Hangs a wheel's gearmotor under the floor plate of an indoor robot.

- Datum: motor shaft's axis at the motor's mounting face; u runs outward along the shaft, v across, w up.
- Motor, 0.96 kg: a 22 mm pilot, 2.5 mm high, and three M6 threads on a 50.8 mm circle, at 60, 180 and 300° from the top.
- Floor: underside at w 27, solid from u 9 outward, with M5 nuts at u 22, v ±28.
- Coupling: 30 mm across, from u 5.5 to 38.5. It accepts 2 mm of offset.
- A bearing block starts at u 39.5.
- Ground at w -75; keep 15 mm clear.
- Load: 9 N·m about the shaft, either way.
- 20 a year.

The bracket joins an upright motor face to a level floor, so one fold does it: 3 mm 5052-H32, laser-cut and bent with a 4 mm inside radius. The coupling forgives 2 mm, so a folded part is accurate enough.

The web is 84 mm wide and ends 36 mm below the shaft. It leaves 2.5 mm to the coupling. A 22.2 mm hole centres the motor and three 6.6 mm holes take its screws; the upper heads end 2 mm below the bend. Both lower corners have a 20 mm radius.

The foot reaches u 33, short of the bearing block. Its screws, 56 mm apart, turn the 9 N·m into a pull of 161 N on one of them. With 19 mm from screw to web and half the foot's width, that is 3.1 N·m/63 mm³ = 49 MPa. Sheet of 2 mm would see more than twice that. The finish is anodising.

The part in build123d (millimetres):

```python
"""Motor bracket.

The brief's datum lies at x 41, y 0, z 75; u, v and w run along x, y and z. The ground is z = 0.
"""

from build123d import *

CUT = Mode.SUBTRACT
UP = (0, 0, 1)
DOWN = (0, 0, -1)
RIGHT = (1, 0, 0)
BACK = (0, 1, 0)
BOTH = (-1, 1)


def seat(point, out):
    """A place on a face, its z pointing out of the face."""
    return Location(Plane(origin=point, x_dir=RIGHT if out[2] else UP, z_dir=out))


def within(places, seats):
    return [p * s for p in places for s in seats]


def circle_of(pitch_d, angles, z=0, out=UP):
    return [Rot(0, 0, a) * seat((pitch_d / 2, 0, z), out) for a in angles]


SHEET, PLATE, LEAF_T = 2, 3, 0.8
BEND_R = {LEAF_T: 2, SHEET: 2, PLATE: 4}
CLEAR = {3: 3.4, 4: 4.5, 5: 5.5, 6: 6.6}
SIDES = [Rot(0, 0, 180), Rot(0, 0, 0)]  # the left drive is the right one turned round
BASE_Z = 100
BED_Z = BASE_Z + SHEET
DRIVE_D = 150
DRIVE_Y = 118
WORM_X = 41
WORM_PILOT = 22
WORM_CIRCLE = 50.8
WORMS = [seat((i * WORM_X, DRIVE_Y, DRIVE_D / 2), (i, 0, 0)) for i in BOTH]
WORM_HOLES = circle_of(WORM_CIRCLE, (60, 180, 300), PLATE)
BRACKETS = within([Pos(0, DRIVE_Y, 0)], SIDES)
BRACKET_HOLES = [seat((WORM_X + 22, j * 28, BED_Z - PLATE), DOWN) for j in BOTH]


def span(half):
    return (-half, half)


def rod(d, z0, z1, places=(Pos(),), mode=Mode.ADD):
    with Locations(*within(places, [Pos(0, 0, (z0 + z1) / 2)])):
        Cylinder(d / 2, abs(z1 - z0), mode=mode)


def holes(d, seats, depth=8):
    rod(d, -depth, 0, seats, CUT)


def outline(points, plane=Plane.XY, r=0):
    with BuildSketch(plane) as sketch:
        with BuildLine():
            Polyline(*points, close=True)
        make_face()
        if r:
            fillet(sketch.vertices(), r)
    return sketch.sketch


def beside(points, t):
    """The line that runs t to the left of the given one."""
    ways = [(Vector(b) - Vector(a)).normalized() for a, b in zip(points, points[1:])]
    normals = [Vector(-w.Y, w.X) for w in ways]
    shifts = [(a + b) * (t / (1 + a.dot(b))) for a, b in zip(normals[:1] + normals, normals + normals[-1:])]
    return [(x + s.X, y + s.Y) for (x, y), s in zip(points, shifts)]


def bent(points, t, along, reach):
    """Folded sheet: one face runs through the points, the metal lies to their left, the folds run along an axis over reach."""
    plane, way = {"x": (Plane.YZ, RIGHT), "y": (Plane.XZ, BACK), "z": (Plane.XY, UP)}[along]
    other = beside(points, t)
    with BuildSketch(Plane(Vector(way) * reach[0], plane.x_dir, plane.z_dir)) as section:
        add(outline(points + other[::-1]))
        for a, b, c, twin in zip(points, points[1:], points[2:], other[1:]):
            turns_left = (Vector(b) - Vector(a)).cross(Vector(c) - Vector(b)).Z > 0
            for corner, outside in ((b, turns_left), (twin, not turns_left)):
                fillet(section.vertices().sort_by_distance((*corner, 0))[0], BEND_R[t] + t * outside)
    extrude(section.sketch, reach[1] - reach[0], dir=way)


motor = BRACKETS[1].inverse() * WORMS[1]
with BuildPart() as bracket:
    bent([(WORM_X + 33, BED_Z), (WORM_X, BED_Z), (WORM_X, DRIVE_D / 2 - 36)], PLATE, "y", span(42))
    fillet(bracket.edges().filter_by(Axis.X).group_by(Axis.Z)[0], 20)
    holes(CLEAR[6], within([motor], WORM_HOLES), PLATE)
    rod(WORM_PILOT + 0.2, 0, PLATE, [motor], CUT)
    holes(CLEAR[5], BRACKET_HOLES)

result = bracket.part
```
